An unmanned sprayer's petrol engine has no tank of its own. Design the body of one that hangs along the left edge of the deck, holding at least 2.8 L; 300 are needed a year. The datum is the filler neck's axis. The neck, 45 mm outside and 41 mm inside, stands on the body's top. A sight gauge sits on the outer side, 260 mm ahead, with bolts 70 mm apart and ports 46 mm apart, both centred on the body's height. Hoses and a drain cock leave room from 380 mm behind the neck to 330 mm ahead, and the body may stand out 80 mm from the deck. End plates close it, and a tab near each end of its inner side carries it on the deck. Full, it weighs about 6 kg and takes 3 g shocks, engine vibration, and knocks from branches.

A long, narrow space suits a ready-made section. I saw 589 mm from 100 x 60 x 2 mm box tube in S235, so there is no long seam to weld tight and no body to fold. Inside it holds 56 x 96 x 589 mm, or 3.2 L.

The 60 mm width leaves a flat top of 52 mm between the rounded corners, enough for the 45 mm neck and its weld. The hole under the neck is 40 mm. For the gauge there are two 4 mm ports and two 7 mm holes for the pilots of M5 weld nuts. These nuts sit 27 mm from the front end, where they can be reached before the end is closed.

Strength does not set the wall. At 3 g, 180 N spread over 589 mm gives 13 N m and less than 1 MPa. The 2 mm serve welding and knocks.

CAD program (CadQuery, mm):

```python
"""Fuel box. The origin lies in the middle of its rear end; x points to the outer side, y up and z forward. The filler neck's axis is at z = 302."""

import cadquery as cq

NUT_HOLE = {5: 7, 6: 8, 8: 10.5}
FUEL_W = 60
FUEL_H = 100
FUEL_T = 2
FUEL_REAR = 583
FUEL_FRONT = 1172
NECK_Y = 885
FILL_HOLE = 40
SIGHT_Y = 1145
SIGHT_BOLTS = 70
SIGHT_PORTS = 46


def box_tube(w, h, t, length):
    outer = cq.Workplane("XY").rect(w, h).extrude(length).edges("|Z").fillet(2 * t)
    inner = cq.Workplane("XY").rect(w - 2 * t, h - 2 * t).extrude(length).edges("|Z").fillet(t)
    return outer.cut(inner)


box = box_tube(FUEL_W, FUEL_H, FUEL_T, FUEL_FRONT - FUEL_REAR)
box = box.cut(
    cq.Workplane("XZ", origin=(0, FUEL_H / 2, NECK_Y - FUEL_REAR))
    .circle(FILL_HOLE / 2)
    .extrude(2 * FUEL_T)
)
for spacing, d in ((SIGHT_BOLTS, NUT_HOLE[5]), (SIGHT_PORTS, 4)):
    box = box.cut(
        cq.Workplane("YZ", origin=(FUEL_W / 2, 0, SIGHT_Y - FUEL_REAR))
        .pushPoints([(-spacing / 2, 0), (spacing / 2, 0)])
        .circle(d / 2)
        .extrude(-2 * FUEL_T)
    )

result = box
```
